- Non-slip foot on the folding legs of a desk keyboard, four to each: 120,000 a year.
- Datum: the inside corner of its seat. A flat face rises 5.5 mm from a ledge that runs out 5.5 mm; the seat is at least 25 mm wide.
- The ledge is also the finger grip, so its end must stay free.
- Folded, the leg lies in a pocket whose roof is 5.7 mm above the ledge.
- Open, the leg has turned 120° and leans back 33 to 38°, so the foot meets the desk on its outer edge, farthest from the ledge. Neither ledge nor leg may touch the desk.
- Up to 50 N, on dry desks.

Grip and a flat seat are all that is asked, so a plain rubber block will do, die-cut from 5 mm sheet with a self-adhesive back. No mould is needed.

The sheet's thickness stands up from the ledge, which leaves 0.7 mm under the pocket's roof. The block runs 4 mm out along the ledge. That leaves 1.5 mm of ledge for a fingertip, yet the block's outer edge still reaches the desk first, with more than 1 mm of air under the ledge.

It is 14 mm wide, and its corners have a 0.5 mm radius. The face behind and the ledge beside it both back the rubber, so the load does not hang on the adhesive alone.

The model, in CadQuery:

```python
"""Leg tip, standing on the ledge at Z = 0.

The origin is the middle of its underside; the seat's inside corner runs along X at Y = 2.
"""

import cadquery as cq

TIP_SIZE = (14, 4, 5)

result = (
    cq.Workplane("XY")
    .box(*TIP_SIZE, centered=(True, True, False))
    .edges("|Z")
    .fillet(0.5)
)
```
